The axle joins a drive wheel to the last gear of its gearbox. Take z along it from the gearbox's inner face, positive away from the wheel.

It runs in two plastic bushes of 6.00 mm bore, at z −3.2 to 2.8 and 18 to 24, whose flanges face each other at z 2.8 and 18. The gear, with a 6.40 mm bore, sits at z 3 to 11.5. The wheel's nylon hub has a 5.40 mm bore from z −14.5 to −4.5, and a 3.4 mm hole through its end wall. A neighbouring gear passes 3.78 mm from the axis, between z 12.1 and 17.3.

At the wheel's middle, z −9, the load is 106 N, with up to 60 N sideways at the tread, 36 mm from the axis. Torque peaks at 1.2 N·m. Indoors; sixteen a year.

Everything but the outer bush goes on from the wheel's end, so the diameters step up from there: 5.48 mm for the hub, 5.97 for the bush, 6.48 for the gear, then a collar. Hub and gear seats are knurled and 0.08 mm over their bores, which carries the torque without keys. An M3 thread in the end lets a screw keep the hub on.

The collar backs the gear and runs up to the outer bush's flange with 0.2 mm to spare. It can be only 7.2 mm across, because the passing gear leaves 3.78 mm of radius.

Bending is worst where the hub ends: 106 N × 4.5 mm plus 60 N × 36 mm is 2,640 N·mm, or 163 MPa at 5.48 mm. Stainless 303 yields at about 240 MPa, so it stands that, and it turns cleanly. But the stress reverses with each revolution, and on a knurled seat 303 bears only some 120 to 160 MPa without limit. So the axle lasts only if the full side force comes in short spells; the 106 N alone makes 30 MPa. Both journals and both seats are cut in one chucking on the tailstock, so wheel and gear run true to the bushes.

CAD program (build123d, mm):

```python
"""Axle."""

from build123d import *

CUT = Mode.SUBTRACT
ARM_DEPTH = 18
SEAT_D = 6.4
SEAT_TIGHT = 0.08
AXLE_GEAR_W, AXLE_GEAR_Z = 8.5, 3  # 71 N on a tooth at peak torque: 36 MPa
AXLE_D, AXLE_COLLAR, AXLE_Z = 5.97, 7.2, (-14.5, 23.5)
HUB_SEAT = 5.4
HUB_FACE = -4.5


def posts(points, d, z, mode=Mode.ADD):
    """Upright bosses, or holes, over the span z."""
    with Locations(*[(x, y, sum(z) / 2) for x, y in points]):
        Cylinder(d / 2, abs(z[1] - z[0]), mode=mode)


def turned(profile, at=(0, 0)):
    """A body of revolution about z from (radius, z) corners."""
    with BuildPart() as body:
        with BuildSketch(Plane.XZ):
            Polygon(*profile, align=None)
        revolve(axis=Axis.Z)
    return body.part.moved(Location((*at, 0)))


AXLE_PROFILE = [  # radius and z, from the wheel's end
    ((HUB_SEAT + SEAT_TIGHT) / 2 - 0.3, AXLE_Z[0]), ((HUB_SEAT + SEAT_TIGHT) / 2, AXLE_Z[0] + 0.3), ((HUB_SEAT + SEAT_TIGHT) / 2, HUB_FACE), (AXLE_D / 2, HUB_FACE + 0.5),
    (AXLE_D / 2, AXLE_GEAR_Z), ((SEAT_D + SEAT_TIGHT) / 2, AXLE_GEAR_Z + 0.5),
    ((SEAT_D + SEAT_TIGHT) / 2, AXLE_GEAR_Z + AXLE_GEAR_W), (AXLE_COLLAR / 2, AXLE_GEAR_Z + AXLE_GEAR_W), (AXLE_COLLAR / 2, ARM_DEPTH - 0.2), (AXLE_D / 2, ARM_DEPTH - 0.2),
    (AXLE_D / 2, AXLE_Z[1] - 0.4), (AXLE_D / 2 - 0.4, AXLE_Z[1])]
AXLE_THREAD, AXLE_DRILLED = 4.3, 5.4

with BuildPart() as axle:
    add(turned([(0, AXLE_Z[0]), *AXLE_PROFILE, (0, AXLE_Z[1])]))
    posts([(0, 0)], 3, (AXLE_Z[0], AXLE_Z[0] + AXLE_THREAD), CUT)  # tapped M3
    posts([(0, 0)], 2.5, (AXLE_Z[0], AXLE_Z[0] + AXLE_DRILLED), CUT)

result = axle.part
```
